A gearbox shaft is too short to reach the outer bearing that should share its belt load. This part lengthens it. Distances are outward from the shaft's end face.
- The shaft is 20 mm in diameter with an M6 thread in its end, 16 mm deep.
- A belt pulley with a 20 mm bore sits on the shaft and overhangs its end by 9 mm.
- Beyond it comes a ball bearing, 20 × 42 × 12 mm, whose near face is at 11 mm. Its inner ring must be fixed on this part; its outer ring is free to slide in the housing.
- The bearing takes about 870 N across the axis at the belt's peak pull, at 600 rpm, reversing with every stroke.
- It must come off again to change the pulley.
- 60 a year.

What can centre an extension on a shaft that has only a thread in its end? The pulley's bore can: it overhangs by 9 mm and is already true to the shaft. So the axle starts with a spigot 9 mm long and 19.98 mm in diameter, a sliding fit in that bore. An M6 screw through a 6.6 mm hole draws it against the shaft's end and comes out again for service.

A collar of 26 × 2 mm follows, which sets the bearing at 11 mm and keeps it off the pulley. The bearing's seat is 20.01 mm, a light press, since the load turns round the inner ring. A groove for a standard 20 mm circlip holds it from outside.

Bending is mild: 870 N at 8 mm from the pulley's end is 7 N m, or 9 MPa in the drilled section. I use 42CrMo4 for the seat's wear. Everything is turned about one axis.

The part in FreeCAD (millimetres):

```python
"""Stub axle. It lengthens the gearbox's shaft: the pulley's bore centres it, and a screw draws it against the shaft's end.
z points outward from the pulley's end, where the collar begins; the shaft's end face is at z = -9."""

import FreeCAD as App
import Part
from FreeCAD import Vector

CLEAR = {3: 3.4, 4: 4.5, 5: 5.5, 6: 6.6, 8: 9, 10: 11}  # ISO 273 medium
LEAD_IN = 0.5
FIT = 0.04  # half of it comes off this spigot's diameter
SEAT_PRESS = 0.01
BEARING_6004 = (20, 42, 12)
PULLEY_RIM = 1.5
BEAM_W = 100
BELT_V = 26
REACH_BELT_W = 25
GEARBOX = dict(d=80, length=100, pilot=60, circle=70, shaft=20, reach=40, ratio=5)  # size 80 planetary gearbox
GEAR_PLATE_T = 10
STUB_COLLAR, STUB_END, CLIP_20 = (26, 2), 3, (19, 1.2)  # DIN 471 groove


def turned(profile):
    """The solid that a closed outline of (radius, z) sweeps about z."""
    points = [Vector(r, 0, z) for r, z in profile]
    face = Part.Face(Part.makePolygon(points + points[:1]))
    return face.revolve(Vector(0, 0, 0), Vector(0, 0, 1), 360)


IDLER_W = REACH_BELT_W + 2 + 2 * PULLEY_RIM
STUB_Z = BEAM_W / 2 + GEAR_PLATE_T - BELT_V + IDLER_W / 2

c, r, bore, groove = LEAD_IN, (BEARING_6004[0] + SEAT_PRESS) / 2, CLEAR[6] / 2, CLIP_20[0] / 2
spigot, low, (collar, thick) = (GEARBOX["shaft"] - FIT / 2) / 2, GEARBOX["reach"] - STUB_Z, STUB_COLLAR
seat = thick + BEARING_6004[2]
clip, end = seat + CLIP_20[1] + 0.1, seat + STUB_END
axle = turned([(bore, low), (spigot - c, low), (spigot, low + c), (spigot, 0), (collar / 2, 0), (collar / 2, thick), (r, thick), (r, seat), (groove, seat), (groove, clip), (r, clip),
               (r, end - c), (r - c, end), (bore, end)])

result = axle
Part.show(result)
```
